One piece carries both eyeballs of a robot face and nods them together by ±30°. From the middle between the eyes, it swings on two level 3 mm pins that stand out of a post 14 mm wide and 8 mm deep, and from x ±11.6 mm outward those pins also bear the eyelids' ears and bridges, up to 7 mm in radius; each 28 mm eyeball, open at the back, turns on an upright 2 mm pin at x ±30, inside lids that sweep a 16 mm radius. A servo link works 15 mm below the axis on a face at x = 10.3 with up to 14 N, and when both eyes jam looking aside, their rods push with 26 N at x ±38, one forward and one back; ten cradles a year.

The cradle must reach the centre of each eye without touching lids that wrap round it. The way in is from behind, so two bows run round the backs of the lids at 16.8 mm radius, 0.8 mm clear, and a finger of 3.6 by 3 mm goes forward from each into the open eyeball.

Sintered nylon suits this shape, printed with the bows in the plane of its layers. They are 6.7 mm wide and 4 mm thick. In a jam, 26 N acts about 22 mm from the bow's inner part: 570 / 30 = 19 MPa. The finger takes 26 × 8 = 208 N mm, or 208 / 6.5 = 32 MPa, about two thirds of what the nylon bears.

Each finger ends in a barrel 6 mm high, its seat reamed to 2.96 mm for a pressed brass bush. Two more barrels, from x 7.3 to 11.3 mm, fit between post and lid ears, with 4.2 mm seats for bonded bushes.

The pitch lever hangs from the right one, 3 mm thick and 6 mm wide. The 14 N of the link bends it with only 9 MPa.

The model, in build123d:

```python
"""Eye cradle. Drawn about the middle between the eyes. Two bows reach round the lids, and a finger goes into each eyeball from behind."""

from build123d import *

ARM_LONG = 15
BOND = 0.2
TIGHT = 0.02
SLIP = 0.04
EYE_X = 30
LID_R = 14.5
LID_T = 1.5
EYE_BUSH = (2 + SLIP, 3, 6)
CRADLE_BUSH = (3 + SLIP, 4, 4.2)
EYE_BUSH_SEAT, CRADLE_BUSH_SEAT = EYE_BUSH[1] - 2 * TIGHT, CRADLE_BUSH[1] + BOND  # the bare cradle's own bushes are bonded in, on a rod that lines them up
CRADLE_X = (7.3, 11.3)
CRADLE_FACE_X = 10.3
ADD, CUT = Mode.ADD, Mode.SUBTRACT


def across(axis, at):
    """The sketch plane square to an axis: (y, z) on x, (x, z) on y and (x, y) on z."""
    return {"x": Plane.YZ.offset(at), "y": Plane.XZ.offset(-at), "z": Plane.XY.offset(at)}[axis]


def pulled(sketch, axis, span, mode):
    extrude(sketch, span[1] - span[0], dir={"x": (1, 0, 0), "y": (0, 1, 0), "z": (0, 0, 1)}[axis], mode=mode)


def prism(axis, corners, span, mode=ADD):
    """Extrudes an outline along an axis over span; a corner's third number is its radius."""
    with BuildSketch() as flat:
        Polygon(*[c[:2] for c in corners], align=None)
        for c in corners:
            if len(c) > 2:
                fillet(flat.vertices().sort_by_distance((*c[:2], 0))[0], c[2])
    pulled(across(axis, span[0]) * flat.sketch, axis, span, mode)


def boss(axis, places, d, span, mode=ADD):
    with BuildSketch(across(axis, span[0])) as circles:
        with Locations(*places):
            Circle(d / 2)
    pulled(circles.sketch, axis, span, mode)


def bore(axis, places, d, span):
    boss(axis, places, d, span, CUT)


def bar(axis, a, b, width, span, mode=ADD):
    """A round-ended bar from a to b."""
    with BuildSketch(across(axis, span[0])) as slot:
        SlotCenterPoint(((a[0] + b[0]) / 2, (a[1] + b[1]) / 2), b, width)
    pulled(slot.sketch, axis, span, mode)


def block(x, y, z, mode=ADD):
    with Locations((sum(x) / 2, sum(y) / 2, sum(z) / 2)):
        Box(abs(x[1] - x[0]), abs(y[1] - y[0]), abs(z[1] - z[0]), mode=mode)


def flipped(points):
    return [(-p[0], *p[1:]) for p in points]


def both(points):
    """Each point and its mirror image."""
    return [q for p in points for q in (p, *flipped([p]))]


def around(size, middle=0):
    return middle - size / 2, middle + size / 2


SIDES = (1, -1)

with BuildPart() as cradle:
    with BuildSketch(Plane.XY.offset(-2)) as plan:
        with Locations(*both([(EYE_X, 0)])):
            Circle(23.5)
            Circle(LID_R + LID_T + 0.8, mode=CUT)
        with Locations((0, 11.5)):
            Rectangle(26, 8)
        Rectangle(2 * EYE_X + 3.6, 30, align=(Align.CENTER, Align.MIN), mode=Mode.INTERSECT)
    pulled(plan.sketch, "z", (-2, 2), ADD)
    block(around(2 * CRADLE_X[0]), (0, 7.5), (-2, 2), CUT)  # room for the centre post
    for s in SIDES:
        prism("z", [(s * x, y) for x, y in ((10.5, 0), (10.5, 4), (15.5, 9), (15.5, 0))], (-2, 2), CUT)  # and for the lids' ears
        boss("x", [(0, 0)], 7.2, sorted(s * x for x in CRADLE_X))
        block(around(3.6, s * EYE_X), (0, 21), (-1.5, 1.5))
    boss("z", both([(EYE_X, 0)]), 5.6, around(EYE_BUSH[2]))
    bar("x", (0, 0), (0, -ARM_LONG), 6, (CRADLE_X[0], CRADLE_FACE_X))  # lever for the pitch link
    bore("z", both([(EYE_X, 0)]), EYE_BUSH_SEAT, around(EYE_BUSH[2]))
    bore("x", [(0, 0)], CRADLE_BUSH_SEAT, (-CRADLE_X[1], CRADLE_X[1]))
    bore("x", [(0, -ARM_LONG)], 3, (CRADLE_X[0], CRADLE_FACE_X))

result = cradle.part
```
